A motor driver board behind a walking machine's right hip needs a housing. The board, 76 mm fore and aft by 60 mm high, stands on a metal plate that also cools it. Take the board's centre and the plate's outer face as zero.

Leads rise to 39 mm off the plate. They come in from the front in two groups, 44 to 64 mm below centre and 27 to 62 mm above it, up to 35 mm off the plate. A connector 16 mm square and 25 mm long stands upright through the top, 22 mm ahead of centre and 26 mm off the plate.

The plate has two screw holes, 42 mm ahead and 73 mm up, and 26 mm back and 54 mm down; screws come from its inner side. The thigh's cover sweeps past 53 mm off the plate. We build three machines a year, for indoor use.

The depth is squeezed between leads at 39 mm and the moving thigh cover at 53 mm. A shell 50 mm deep with a 2.5 mm outer wall has 47.5 mm inside and passes the thigh with 3 mm to spare.

I print it in PETG, as three a year don't justify a mould. The sides go straight out for 20 mm and then draw in to 86% at the outer face, which rounds off the edge nearest the thigh.

Two 9 mm posts run the full depth and stand over the plate's holes. Their 2.3 mm holes take tapping screws from behind, so the outside stays free of screws. Run straight to 49 mm, both posts would break out through the shell's edge where it draws in, by 3 to 4 mm at their outer ends, so they are trimmed flush with the shell's outside. The front has two openings for the leads, both 36 mm deep and open toward the plate, so the shell slides on over leads already plugged in. A 16.2 mm square hole in the top holds the connector, which is glued.

CAD program (FreeCAD, mm):

```python
"""Right pod. The plate's outer face is x = -238, and the shell grows toward -x.
The board's centre is at y = 130, z = 106; -y is ahead and +z is up."""

import math
import FreeCAD as App
import Part
from FreeCAD import Vector

WALL = 2.5  # of the outer face
X_AXIS = Vector(1, 0, 0)


def slab(y0, y1, z0, z1, x0, x1):
    return Part.makeBox(x1 - x0, y1 - y0, z1 - z0, Vector(x0, y0, z0))


def boss(d, spots, x0, x1):
    return [Part.makeCylinder(d / 2, x1 - x0, Vector(x0, y, z), X_AXIS) for y, z in spots]


def drilled(d, spots, x0, x1):
    """A blind hole that ends in the drill's point."""
    r = d / 2
    tools = []
    for y, z in spots:
        hole = Part.makeCylinder(r, x1 - x0, Vector(x0, y, z), X_AXIS)
        point = Part.makeCone(r, 0, r / math.tan(math.radians(59)), Vector(x1, y, z), X_AXIS)
        tools.append(hole.fuse(point))
    return tools


def soft_line(points, blend):
    """Edges through points, each corner blended over up to that length."""
    edges, start = [], points[0]
    for back, p, on in zip(points, points[1:], points[2:]):
        a, b = (p + (q - p) * min(0.4, blend / (q - p).Length) for q in (back, on))
        curve = Part.BezierCurve()
        curve.setPoles([a, p, b])
        edges += [Part.makeLine(start, a), curve.toShape()]
        start = b
    return [*edges, Part.makeLine(start, points[-1])]


def dome(outline, levels, middle, inset, blend):
    """A closed outline lofted along x through levels (x, share of its size about the middle)."""
    wires = []
    for x, share in levels:
        offsets = [Vector(0, y - middle[0], z - middle[1]) * share for y, z in outline]
        points = [Vector(x, *middle) + o * (1 - inset / o.Length) for o in offsets]
        edges = soft_line([points[-1], *points, points[0]], blend * share)[1:-1]
        closing = Part.makeLine(edges[-1].Vertexes[-1].Point, edges[0].Vertexes[0].Point)
        wires.append(Part.Wire([*edges, closing]))
    return Part.makeLoft(wires, True, False, False, 8)


POD = ((74, 190), (74, 60), (112, 32), (160, 36), (184, 92), (184, 186))
POD_X = 238
POD_POSTS = [(88, 179), (156, 52)]


def make_left_pod():
    """The left hip's shell, from x = 238 outward; the right one is its mirror image."""
    middle, x = (128, 115), POD_X
    hollow = dome(POD, ((x - 1, 1), (x + 20, 1), (x + 37, 0.97), (x + 50 - WALL, 0.86)), middle, 3.5, 14)
    hollow = hollow.cut(boss(9, POD_POSTS, x - 2, x + 49))  # the posts are left standing, flush with the shell's outside
    cover = dome(POD, ((x, 1), (x + 20, 1), (x + 38, 0.97), (x + 50, 0.86)), middle, 0, 14)
    cover = cover.cut(hollow)
    cover = cover.cut(drilled(2.3, POD_POSTS, x, x + 10))
    for back, z0, z1 in ((108, 30, 66), (90, 132, 172)):  # looms
        cover = cover.cut(slab(66, back, z0, z1, x - 1, x + 36))
    return cover.cut(slab(100, 116.2, 180, 200, x + 18, x + 34.2))  # power plug


part = make_left_pod()

result = part.mirror(Vector(0, 0, 0), X_AXIS)
Part.show(result)
```
